The traction battery of a driverless platform stands in an open tray and must not walk or rattle. We need a keeper for it, 100 a year.

Take the tray's floor as z = 0, with the battery's middle as the origin. The battery measures 210 mm in x, 490 mm in y and 230 mm in height, and weighs 42 kg. The tray's sides hold it in x; you hold it in y and from above. A foam pad, 70 mm wide in x and 4 mm thick, lies on top and should be squeezed to 3 mm.

Four M8 threads lie under the tray's floor at x = ±22, y = ±271 mm. Cables and a cover plate leave 237 mm of height.

The platform corners at up to 1.5 m/s², which acts along y. For service the battery slides out in y beneath the cables, and the keeper must go out with it.

Sideways, the battery pushes with 42 × 1.5 = 63 N. Its own friction, at a coefficient of 0.2, already resists with 82 N. So this is a keeper and not a clamp, and light sheet will do.

One strip of 2 mm DC01, 76 mm wide, is laser-cut and bent four times into a hat. At 100 a year it needs no tool of its own.

- The legs clear the battery by 0.5 mm at each end, so it can't walk in y.
- The top's inner face lies at 233 mm, which squeezes the foam to 3 mm. The outer face is at 235 mm, below the cables.
- The feet reach to y = ±287 mm. Four 9 mm holes take the M8 screws from above, and the strap slides out with the battery when they are out.

The model, in FreeCAD:

```python
"""Battery strap."""

import FreeCAD as App
import Part
from FreeCAD import Vector

SHEET, BEND_R = 2, 2
BATTERY = (210, 490, 230)
PAD_ROOM = 3
GAP = 0.5
CLEAR = {3: 3.4, 4: 4.5, 5: 5.5, 6: 6.6, 8: 9, 10: 11, 12: 13.5}


def grid(dx, dy, z=0.0):
    return [Vector(i * dx / 2, j * dy / 2, z) for i in (-1, 1) for j in (-1, 1)]


def bend_edges(shape, places):
    """The edges along x that lie at the given (distance from the middle, z) places, on both sides of the strap."""
    found = []
    for edge in shape.Edges:
        c = edge.CenterOfMass
        if abs(c.x) < 1e-3 and any(abs(abs(c.y) - y) < 1e-3 and abs(c.z - z) < 1e-3 for y, z in places):
            found.append(edge)
    return found


STRAP_HOLES = grid(44, BATTERY[1] + 52)

y, foot, top = BATTERY[1] / 2 + SHEET + GAP, BATTERY[1] / 2 + 42, BATTERY[2] + PAD_ROOM + SHEET
inside = y - SHEET
section = [
    (foot, SHEET), (y, SHEET), (y, top), (-y, top), (-y, SHEET), (-foot, SHEET),
    (-foot, 0), (-inside, 0), (-inside, top - SHEET), (inside, top - SHEET), (inside, 0), (foot, 0),
]
points = [Vector(-38, py, pz) for py, pz in section]
strap = Part.Face(Part.makePolygon(points + points[:1])).extrude(Vector(2 * 38, 0, 0))

# inner and outer radii of the bends
strap = strap.makeFillet(BEND_R, bend_edges(strap, [(y, SHEET), (inside, top - SHEET)]))
strap = strap.makeFillet(BEND_R + SHEET, bend_edges(strap, [(inside, 0), (y, top)]))

strap = strap.cut([Part.makeCylinder(CLEAR[8] / 2, SHEET, hole) for hole in STRAP_HOLES])

result = strap
Part.show(result)
```
